Fingers tighten this part with 0.4 N m to lock the tilt of a vintage-style desk microphone, which has one on each side, 6,000 a year in all. It grips a bought knurled brass insert, 9 mm in diameter and 8 mm long with a closed M6 thread and a groove round its middle, whose open face must press on a steel washer 19 mm across and 1.5 mm thick. The yoke's arm, rounded to a 10 mm radius, lies 3.5 mm behind the washer's outer face and must not be touched. It should look right for the 1940s and bear years of handling.

At 34 mm across, 0.4 N m needs only 0.4 / 0.034 = 12 N from finger and thumb. Seventy-two shallow flutes give the grip.

Black phenolic, compression moulded round the insert, suits the period and needs no finishing. The material fills the insert's knurl, which takes the torque, and its groove, which holds it endways. The hub is 16 mm across, which leaves 3.5 mm round the insert, and 2 mm covers its closed end under a slightly domed face.

The back is hollow between hub and rim, so that no section is very thick and the moulding cures evenly. The rim reaches 1.5 mm past the hub: it hides the washer's edge and still clears the arm by 2 mm. The rim and flutes lean 1 degree so that the knob leaves its mould.

The part in FreeCAD (millimetres):

```python
"""Knob. z = 0 is the rim's back edge and z points to the domed face; the washer's outer face lies at z = KNOB_SUNK."""

import math

import FreeCAD as App
import Part
from FreeCAD import Vector

KNOB_D, KNOB_T, KNOB_RIM, FLUTES, FLUTE_D = 34, 10, 2.5, 72, 0.9
KNOB_HUB_D, KNOB_SUNK, KNOB_DOME, KNOB_HOLLOW, INSERT_D, INSERT_L = 16, 1.5, 1.5, 6.5, 9, 8
DRAFT = 1


def make_insert():
    groove = Part.makeTorus(INSERT_D / 2 + 0.3, 1, Vector(0, 0, INSERT_L / 2))
    return Part.makeCylinder(INSERT_D / 2, INSERT_L).cut(groove)


r, lean = KNOB_D / 2, KNOB_T * math.tan(math.radians(DRAFT))

# the dome is level at the axis and meets the rim at KNOB_T
top = KNOB_T + KNOB_DOME
half_angle = math.atan(KNOB_DOME / (r - lean))
dome_r = (r - lean) / math.sin(2 * half_angle)
dome_mid = Vector(dome_r * math.sin(half_angle), 0, top - dome_r * (1 - math.cos(half_angle)))

points = [
    Vector(0, 0, top),
    Vector(0, 0, KNOB_SUNK),
    Vector(KNOB_HUB_D / 2, 0, KNOB_SUNK),
    Vector(KNOB_HUB_D / 2 + 0.3, 0, KNOB_HOLLOW),
    Vector(r - KNOB_RIM - 0.3, 0, KNOB_HOLLOW),
    Vector(r - KNOB_RIM, 0, 0),
    Vector(r, 0, 0),
    Vector(r - lean, 0, KNOB_T),
]
dome = Part.Arc(points[-1], dome_mid, points[0]).toShape()
profile = Part.Face(Part.Wire(Part.makePolygon(points).Edges + [dome]))
body = profile.revolve(Vector(0, 0, 0), Vector(0, 0, 1), 360)
edges = [
    e for e in body.Edges
    if all(KNOB_HOLLOW - 0.1 < v.Z < KNOB_T + 0.1 for v in e.Vertexes)
]
body = body.makeFillet(0.8, edges)

flute = Part.makeCylinder(FLUTE_D / 2, 3 * KNOB_T, Vector(0, 0, -1.5 * KNOB_T))
flute = flute.rotated(Vector(0, 0, 0), Vector(0, 1, 0), -DRAFT).translated(Vector(r + 0.1, 0, 0))
flutes = [
    flute.rotated(Vector(0, 0, 0), Vector(0, 0, 1), i * 360 / FLUTES)
    for i in range(FLUTES)
]

result = body.cut(flutes).cut(make_insert().translated(Vector(0, 0, KNOB_SUNK)))
Part.show(result)
```
